A hand-held temperature probe has a thermocouple lead that people will pull on. Design the piece that anchors the lead to the probe's metal body.

The body has a hole tapped M5 × 0.5 through a 4 mm wall, square to a flat outer face. Measured from the hole's axis, nothing may reach further out than 5 mm, because a screw hole lies below. The lead has a round jacket 2.8 mm across, which must run through and end 2 mm inside the outer face. Outside the body a soft heat-proof sleeve, 3.8 mm across, covers the jacket; it may begin 2 mm from the face.

The probe is held on its work by a magnet that lets go at about 10 N, so that is the usual pull. The body reaches 200 °C. One probe goes with each machine, 500 a year.

The bush has to screw into the body at one end and grip a soft lead at the other, at 200 °C. I crimp it onto the lead, which plastic doesn't allow, so it is turned from 6 mm hexagon bar in stainless 304. The bar's own flats take the spanner, and its corners stay 3.5 mm from the axis.

Inside the wall there are 3 mm of M5 × 0.5 thread. A 4.2 mm neck, 1 mm long, lets the hexagon seat on the face. The 3 mm bore passes the jacket.

Behind the 2 mm hexagon a thin barrel, 5 mm long with a 3.9 mm bore, slips over the sleeve. It is the weakest section: 10 N on 5.4 mm² is 1.9 MPa. Its middle 3 mm is then crimped to a 3.4 mm bore, which squeezes the sleeve onto the jacket. Short tapers at both ends of the crimp spare the lead a sharp edge.

CAD program (build123d, mm):

```python
"""Lead bush."""

from build123d import *

BUSH_AF, BUSH_HEX, BUSH_BARREL, BUSH_BARREL_L = 6, 2, (3.9, 4.7), 5  # the lead's bush: its hexagon, and its barrel's bore and outside
BUSH_THREAD = 5
BUSH_IN = 4
BUSH_BORE = 3
BUSH_NECK = 4.2
BUSH_NECK_L = 1
BUSH_LEAD = 0.3
BUSH_CRIMP, BUSH_CRIMP_L, BUSH_CRIMP_TAPER = (3.4, 4.3), 3, 0.5  # the barrel is crimped onto sheath and jacket
DOWN = (Align.CENTER, Align.CENTER, Align.MAX)
waist = BUSH_CRIMP

middle, half = BUSH_HEX + BUSH_BARREL_L / 2, BUSH_CRIMP_L / 2
sections = ((BUSH_HEX, BUSH_BARREL), (middle - half - BUSH_CRIMP_TAPER, BUSH_BARREL), (middle - half, waist),
            (middle + half, waist), (middle + half + BUSH_CRIMP_TAPER, BUSH_BARREL), (BUSH_HEX + BUSH_BARREL_L, BUSH_BARREL))
with BuildPart() as bush:
    with Locations((0, 0, -BUSH_NECK_L)):
        Cylinder(BUSH_THREAD / 2, BUSH_IN - BUSH_NECK_L, align=DOWN)
    chamfer(bush.edges().sort_by(Axis.Z)[0], BUSH_LEAD)
    Cylinder(BUSH_NECK / 2, BUSH_NECK_L, align=DOWN)
    with BuildSketch():
        RegularPolygon(BUSH_AF / 2, 6, major_radius=False)
    extrude(amount=BUSH_HEX)
    with Locations((0, 0, BUSH_HEX)):
        CounterSinkHole(BUSH_BORE / 2, BUSH_BARREL[0] / 2, counter_sink_angle=118)
    with BuildSketch(Plane.XZ):
        Polygon(*[(outside / 2, z) for z, (_, outside) in sections], *[(bore / 2, z) for z, (bore, _) in sections[::-1]], align=None)
    revolve(axis=Axis.Z)

result = bush.part
```
